Some control surfaces use two pushrods, one on each side of the servo shaft. This arm drives them.
- Shaft: 25-tooth spline, module 0.18, 20°, 4.92 mm over the tips, standing 3.3 mm out of the case. The arm must not rub on the case.
- Held by an M2.5 x 4 screw with a 5 mm head, which must reach at least 2.5 mm into the shaft.
- Pushrod pins: 1.8 mm, in matching pairs, at radii from 10 mm or less to 15 mm or more, with a choice between.
- 0.81 N m at stall, possibly all on one side.
- It should sit on the spline without play, yet start by hand.
- 4,000 a year, light and cheap enough to give away with each servo.

A free accessory at 4,000 a year justifies a simple injection mould, parted on the arm's flat face. PA6-GF30 gives the stiffness.

Pairs of 2 mm holes sit at 8.7, 13.5 and 17 mm. The plate is 2.2 mm thick and tapers from 6.2 mm at the shaft's axis, through 5.8 mm at the hub's edge, to 4 mm at the tips. With a stall on one outer hole, the section at the hub's edge takes 0.65 N m, or about 53 MPa.

The hub is 6.8 mm across and 4.4 mm high, with 1° of draft and a 0.5 mm fillet to the plate. Its splined socket is 3 mm deep, so the hub stops 0.3 mm above the case. The grooves narrow by 0.025 mm towards the bottom: the arm starts by hand and the screw draws it tight.

The screw's head sits in a 0.3 mm recess. That leaves a 1.1 mm floor, and the screw reaches 2.9 mm into the shaft. Four shallow marks show where the ejectors push.

CAD program (CadQuery, mm):

```python
"""Double arm."""

import math
import cadquery as cq

LEAD_IN = 0.2
BACKLASH = 0.006  # off each tooth by default; the socket sets its own
SPLINE = (0.18, 25, 0.2, 20)
SPLINE_D = 4.92
ARM_HUB_D, ARM_HUB_H, ARM_SOCKET, ARM_T, ARM_DRAFT, ARM_FILLET = 6.8, 4.4, 3, 2.2, 1, 0.5
ARM_GRIP = 0.025  # the socket's grooves narrow from the teeth's size by so much: it starts by hand and the screw draws it tight
ARM_RELIEF, ARM_RECESS_D, ARM_RECESS = 0.05, 5.2, 0.3  # the spline bears on its flanks only; seat of the screw's head
DOUBLE_HOLES, DOUBLE_HOLE_D, DOUBLE_TIP_D, DOUBLE_ROOT_D = (8.7, 13.5, 17), 2, 4, 6.2
EJECTORS, EJECTOR_D, EJECTOR_DEPTH = [(4.9, 1.7), (11.3, 1.3)], 1.3, 0.1  # pin marks on each side of the double arm
ARM_SCREW_CLEAR = 2.7


def polar(r, angle):
    return r * math.cos(angle), r * math.sin(angle)


def half_tooth(gear, r, thin=BACKLASH):
    """Half the angle that an involute tooth spans at radius r."""
    module, teeth, shift, angle = gear
    alpha = math.radians(angle)
    roll = math.acos(min(module * teeth / 2 * math.cos(alpha) / r, 1))
    return (math.pi / 2 + 2 * shift * math.tan(alpha) - thin / module) / teeth + math.tan(alpha) - alpha - math.tan(roll) + roll


def toothed(gear, outside, z, thin=BACKLASH, relief=0):
    """A spur gear's outline at height z, with round roots and a tooth on +x."""
    module, teeth, shift, angle = gear
    tip, root = outside / 2 + relief, module * (teeth / 2 - 1.25 + shift) + relief
    start = max(module * teeth / 2 * math.cos(math.radians(angle)), root + 0.25 * module)
    radii, pitch = [start + (tip - start) * f for f in (0, 0.2, 0.55, 1)], math.tau / teeth
    outline = cq.Workplane("XY", origin=(0, 0, z)).moveTo(*polar(start, -half_tooth(gear, start, thin)))
    for k in range(teeth):
        rising = [polar(r, k * pitch - half_tooth(gear, r, thin)) for r in radii]
        falling = [polar(r, k * pitch + half_tooth(gear, r, thin)) for r in reversed(radii)]
        outline = (
            outline.spline(rising[1:], includeCurrent=True)
            .threePointArc(polar(tip, k * pitch), falling[0])
            .spline(falling[1:], includeCurrent=True)
            .threePointArc(polar(root, (k + 0.5) * pitch), polar(start, (k + 1) * pitch - half_tooth(gear, start, thin)))
        )
    return outline.close().val()


def arm(tip, end_d, root_d, holes, hole_d, marks):
    """Plate on z = 0, the splined socket open toward +z."""
    lean = math.acos((root_d - end_d) / 2 / tip)
    (a, b), (c, d) = polar(root_d / 2, lean), polar(end_d / 2, lean)
    plate = (
        cq.Workplane("XY")
        .moveTo(a, -b)
        .lineTo(tip + c, -d)
        .threePointArc((tip + end_d / 2, 0), (tip + c, d))
        .lineTo(a, b)
        .threePointArc((0, root_d / 2), (-a, b))
        .lineTo(-tip - c, d)
        .threePointArc((-tip - end_d / 2, 0), (-tip - c, -d))
        .lineTo(-a, -b)
        .threePointArc((0, -root_d / 2), (a, -b))
        .close()
        .extrude(ARM_T + ARM_FILLET)
    )
    hub_r = ARM_HUB_D / 2
    face = (  # the plate's face blends into the hub
        cq.Workplane("XZ")
        .moveTo(hub_r + ARM_FILLET, ARM_T)
        .lineTo(hub_r + 2 * tip, ARM_T)
        .lineTo(hub_r + 2 * tip, ARM_T + ARM_HUB_H)
        .lineTo(hub_r, ARM_T + ARM_HUB_H)
        .lineTo(hub_r, ARM_T + ARM_FILLET)
        .threePointArc(
            (hub_r + ARM_FILLET * (1 - math.sqrt(0.5)), ARM_T + ARM_FILLET * (1 - math.sqrt(0.5))),
            (hub_r + ARM_FILLET, ARM_T),
        )
        .close()
        .revolve(360, (0, 0, 0), (0, 1, 0))
    )
    hub = cq.Solid.makeCone(hub_r + ARM_HUB_H * math.tan(math.radians(ARM_DRAFT)), hub_r, ARM_HUB_H)
    socket = cq.Solid.makeLoft(
        [toothed(SPLINE, SPLINE_D, ARM_HUB_H - depth, grip, ARM_RELIEF) for depth, grip in ((ARM_SOCKET, ARM_GRIP), (0, 0))],
        True,
    )
    lead_in = cq.Solid.makeCone(
        SPLINE_D / 2 - 3 * LEAD_IN, SPLINE_D / 2 + LEAD_IN, 4 * LEAD_IN, pnt=cq.Vector(0, 0, ARM_HUB_H - 4 * LEAD_IN)
    )
    pins = (
        cq.Workplane("XY", origin=(0, 0, ARM_T - EJECTOR_DEPTH))
        .pushPoints(marks)
        .circle(EJECTOR_D / 2)
        .extrude(ARM_FILLET)
    )
    recess = cq.Workplane("XY").circle(ARM_RECESS_D / 2).extrude(ARM_RECESS)
    return (
        plate.cut(face)
        .union(cq.Workplane(obj=hub))
        .cut(cq.Workplane(obj=socket))
        .cut(cq.Workplane(obj=lead_in))
        .cut(pins)
        .cut(recess)
        .copyWorkplane(cq.Workplane("XY", origin=(0, 0, ARM_HUB_H)))
        .pushPoints([(0, 0)])
        .hole(ARM_SCREW_CLEAR)
        .pushPoints([(x, 0) for x in holes])
        .hole(hole_d)
    )


holes = [way * x for x in DOUBLE_HOLES for way in (1, -1)]

result = arm(max(holes), DOUBLE_TIP_D, DOUBLE_ROOT_D, holes, DOUBLE_HOLE_D, [(way * x, way * y) for x, y in EJECTORS for way in (1, -1)])
```
